On a cutting table's carriage, an upright arm must hold the torch lead, a cable plug block and the loops of four thin sensor cables. It stands on a level 6 mm steel plate; from the carriage's middle (x, to the right), the arm's front face (y, backward) and that plate's top (z), the 16 mm lead's clip screws on from behind at x = 109, z = 109 and holds the lead's axis at x = 101, z = 126, the block at x = −12, z = 30 and 74, an M5 earth screw at x = 30, z = 15, and the loops' clip on a face looking left at x = 125, y = −83, z = 108, which keeps them clear of a guide rail through 200 mm of vertical travel. The lead pulls with up to 30 N in any direction, in dust and spatter, and we build 60 a year.

Three of the four fixings lie in one upright plane and the fourth stands well in front of it. One laser-cut plate of 5 mm mild steel with a single fold covers all of them. A 70 mm wide column rises from the carriage in front of the plug block, and an arm reaches right to the lead's clip. Its end, 22 mm high, is bent forward as a 92 mm finger for the loops' clip.

The lead's 30 N is hardest to bear when it pulls backward, for then it both bends and twists the plate. At the column's foot it makes 30 × 126 / 292 mm³ = 13 MPa in bending and 30 × 96 / 557 mm³ = 5 MPa in twist, together 16 MPa. At the arm's narrowest place, 19 mm high, 39 mm to the left of the lead and 33 mm below it, it makes 15 and 7 MPa, together about 20 MPa. Strength is not the limit, then; 5 mm is chosen because it takes M4 and M5 threads directly, with no nuts to drop over the machine.

The threads are drilled in a jig, and the arm is welded by its foot and powder coated with the carriage. For the coating the threads are plugged and the earth screw's seat on the back is masked, so that it stays bare metal.

The part in build123d (millimetres):

```python
"""Lead arm. x and y are the brief's; z = 0 lies 65 below the top of the plate that the arm stands on."""

import math
from collections import namedtuple
from build123d import *

RIGHT = (1, 0, 0)
BACK = (0, 1, 0)
UP = (0, 0, 1)
COARSE, REAM_STOCK = {3: 0.5, 4: 0.7, 5: 0.8, 6: 1, 8: 1.25}, 0.2
Holes = namedtuple("Holes", "d places way depth blind pitch pilot", defaults=(False, 0, 0))


def tapped(d, places, way, depth, blind=False, pitch=None):
    return Holes(d, places, way, depth, blind, pitch or COARSE[d])


def row(count, pitch, middle=0):
    return [middle + (k - (count - 1) / 2) * pitch for k in range(count)]


LUG_T = 5
PLATE_T = 6
BRIDGE_Z = 59
BRIDGE_TOP = BRIDGE_Z + PLATE_T
LEAD_ARM = [(-30, BRIDGE_TOP), (40, BRIDGE_TOP), (40, 146), (70, 150), (120, 162), (120, 184), (94, 184), (62, 168), (20, 182), (-30, 182)]
FINGER_X, FINGER_Z, FINGER_H = LEAD_ARM[4][0] + LUG_T, (LEAD_ARM[4][1] + LEAD_ARM[5][1]) / 2, LEAD_ARM[5][1] - LEAD_ARM[4][1]
FINGER_L, LOOP_CLIP_Y = 92, -83  # the arm's end is bent forward, and holds the sensors' loops clear of the guide rail
LEAD_CLIP = (109, 174)
CARRIAGE_BLOCK, CARRIAGE_BOND = (-12, 117), (30, 80)
PLUG_BLOCK_HOLES = [(0, y) for y in row(2, 44)]
LEAD_ARM_HOLES = [tapped(4, [(x, 0, z) for x, z in (LEAD_CLIP, *((CARRIAGE_BLOCK[0], CARRIAGE_BLOCK[1] + y) for _, y in PLUG_BLOCK_HOLES))], BACK, LUG_T),
                  tapped(5, [(CARRIAGE_BOND[0], 0, CARRIAGE_BOND[1])], BACK, LUG_T), tapped(4, [(FINGER_X, LOOP_CLIP_Y, FINGER_Z)], RIGHT, LUG_T)]
SUB = Mode.SUBTRACT
STANDING = (Align.CENTER, Align.CENTER, Align.MIN)
ALONG = {"x": RIGHT, "y": BACK, "z": UP}


def across(axis, at):
    """The sketch plane across an axis: (y, z) across x, (x, z) across y, (x, y) across z."""
    return {"x": Plane.YZ.offset(at), "y": Plane.XZ.offset(-at), "z": Plane.XY.offset(at)}[axis]


def prism(axis, outline, start, end, mode=Mode.ADD, radius=0):
    with BuildSketch(across(axis, start)) as sketch:
        Polygon(*outline, align=None)
        if radius:
            fillet(sketch.vertices(), radius)
    extrude(sketch.sketch, end - start, dir=ALONG[axis], mode=mode)


def drill(*tables):
    """Plain and tapped holes; a blind tapped hole is drilled three pitches deeper, a blind reamed one by its pilot."""
    for holes in tables:
        with Locations(*[Plane(p, z_dir=holes.way) for p in holes.places]):
            Cylinder(holes.d / 2, holes.depth, align=STANDING, mode=SUB)
            if holes.pitch and holes.blind:
                Cylinder((holes.d - holes.pitch) / 2, holes.depth + 3 * holes.pitch, align=STANDING, mode=SUB)
            if holes.pilot:
                pilot_d = holes.d - REAM_STOCK
                Cylinder(pilot_d / 2, holes.depth + holes.pilot, align=STANDING, mode=SUB)
                with Locations((0, 0, holes.depth + holes.pilot)):
                    Cone(pilot_d / 2, 0, 0.3 * pilot_d, align=STANDING, mode=SUB)


def folded(axis, line, t, halves, middle=0, r=None):
    """Sheet bent about lines along an axis. line is one skin, with the metal on its left; halves is half the width, at each point if it flares."""
    plane, wide, r = across(axis, middle), Vector(ALONG[axis]), r or t
    halves = halves if isinstance(halves, tuple) else (halves,) * len(line)
    points = [plane.from_local_coords(p) for p in line]
    ways = [(b - a).normalized() for a, b in zip(points, points[1:])]
    turns = [0, *(math.atan2(a.cross(b).dot(plane.z_dir), a.dot(b)) for a, b in zip(ways, ways[1:])), 0]
    radii = [r + t if turn > 0 else -r for turn in turns]
    setbacks = [radius * math.tan(turn / 2) for radius, turn in zip(radii, turns)]
    for k, way in enumerate(ways):
        left = plane.z_dir.cross(way)
        a, b = points[k] + way * setbacks[k], points[k + 1] - way * setbacks[k + 1]
        wa, wb = wide * halves[k], wide * halves[k + 1]
        extrude(Face(Wire.make_polygon([a - wa, a + wa, b + wb, b - wb])), t, dir=left)
        if turns[k + 1]:
            edge = Face(Wire.make_polygon([b - wb, b + wb, b + wb + left * t, b - wb + left * t]))
            revolve(edge, Axis(b + left * radii[k + 1], plane.z_dir * turns[k + 1]), abs(math.degrees(turns[k + 1])))


with BuildPart() as arm:
    prism("y", LEAD_ARM, 0, LUG_T)
    folded("z", [(FINGER_X - 2 * LUG_T, 0), (FINGER_X, 0), (FINGER_X, -FINGER_L)], LUG_T, FINGER_H / 2, FINGER_Z)
    drill(*LEAD_ARM_HOLES)

result = arm.part
```
